This is the pinion on the motor shaft of a servo, 1,200 a year. The shaft is 2 mm across with a flat 0.85 mm from its axis, and the flat runs from 2.0 mm above the motor's face to the shaft's end at 5.8 mm. The pinion turns at 6,140 rpm and passes up to 0.12 N·m to a wheel with 84 teeth, module 0.3, 20°, shift −0.5, which stands 14.4 mm away and lies 3.95 to 5.55 mm above the motor's face. Around it is a fixed 7 mm bore whose axis is 0.6 mm off the motor's, and a bush closes that bore at 6.3 mm. There is grease on the teeth.

The wheel and the centre distance leave 12 teeth. A shift of +0.5 brings their roots to 3.15 mm, so 0.55 mm of steel remains round the shaft hole. Over the tips it is 4.44 mm and clears the surrounding bore by about 0.7 mm at the closest point.

A press fit would strain that thin wall, so the pinion is bonded. The D-shaped hole is 2.04 mm across and leaves 0.02 mm for adhesive all round, which also takes up what hardening moves. The pinion is 3.8 mm long, the full length of the flat and more than twice the wheel's face. Even without the flat, the bond would see only 120 N on 24 mm², or 5 MPa.

It is turned from 16MnCr5, broached, hobbed and case-hardened, and needs no grinding.

The model, in CadQuery:

```python
"""Motor pinion. It stands on z = 0, which is 2.0 mm above the motor's face."""

import math
import cadquery as cq

MODULE, TEETH, SHIFT, ANGLE, ADDENDUM = 0.3, 12, 0.5, 20, 0.9
BACKLASH = 0.02  # taken off every tooth
GEAR_BREAK = 0.15
MOTOR_SHAFT_D = 2
MOTOR_PINION_LENGTH = 3.8
MOTOR_PINION_BORE = 1.65
MOTOR_FLAT, PINION_BOND = 0.85, 0.04  # the shaft's flat, from its axis, and the gap for adhesive

TIP_RADIUS = MODULE * (TEETH / 2 + SHIFT + ADDENDUM)
ROOT_RADIUS = MODULE * (TEETH / 2 + SHIFT - 1.25)


def gear_outline():
    """Involute teeth with round roots; the first tooth points along +X."""
    alpha = math.radians(ANGLE)
    base, tip, root = MODULE * TEETH / 2 * math.cos(alpha), TIP_RADIUS, ROOT_RADIUS
    foot = max(base, root + 0.22 * MODULE)
    thickness = MODULE * (math.pi / 2 + 2 * SHIFT * math.tan(alpha)) - BACKLASH

    def flank(radius):
        roll = math.acos(base / radius)
        return thickness / (MODULE * TEETH) + math.tan(alpha) - alpha - math.tan(roll) + roll

    def at(radius, turn):
        return (radius * math.cos(turn), radius * math.sin(turn))

    radii, pitch = [foot + (tip - foot) * k / 4 for k in range(5)], 2 * math.pi / TEETH
    outline = cq.Workplane("XY").moveTo(*at(foot, -flank(foot)))
    for turn in (k * pitch for k in range(TEETH)):
        outline = (
            outline
            .spline([at(r, turn - flank(r)) for r in radii[1:]], includeCurrent=True)
            .threePointArc(at(tip, turn), at(tip, turn + flank(tip)))
            .spline([at(r, turn + flank(r)) for r in reversed(radii[:-1])], includeCurrent=True)
            .threePointArc(at(root, turn + pitch / 2), at(foot, turn + pitch - flank(foot)))
        )
    return outline.close()


def flatted_hole():
    """The D hole of the motor pinion."""
    r, flat = (MOTOR_SHAFT_D + PINION_BOND) / 2, MOTOR_FLAT + PINION_BOND / 2
    half = math.sqrt(r**2 - flat**2)
    return (
        cq.Workplane("XY")
        .moveTo(flat, -half)
        .lineTo(flat, half)
        .threePointArc((-r, 0), (flat, -half))
        .close()
    )


def turned_blank(length, bore, edge=GEAR_BREAK):
    """Round envelope with broken edges outside and along the bore; it clears the tips of the teeth between the breaks."""
    tip, r = TIP_RADIUS, bore / 2
    return (
        cq.Workplane("XZ")
        .polyline([
            (tip - edge, 0), (tip + edge, 2 * edge), (tip + edge, length - 2 * edge), (tip - edge, length),
            (r + edge, length), (r, length - edge), (r, edge), (r + edge, 0),
        ])
        .close()
        .revolve(360, (0, 0), (0, 1))
    )


pinion = (
    gear_outline()
    .extrude(MOTOR_PINION_LENGTH)
    .intersect(turned_blank(MOTOR_PINION_LENGTH, MOTOR_PINION_BORE))
    .cut(flatted_hole().extrude(MOTOR_PINION_LENGTH))
)

result = pinion
```
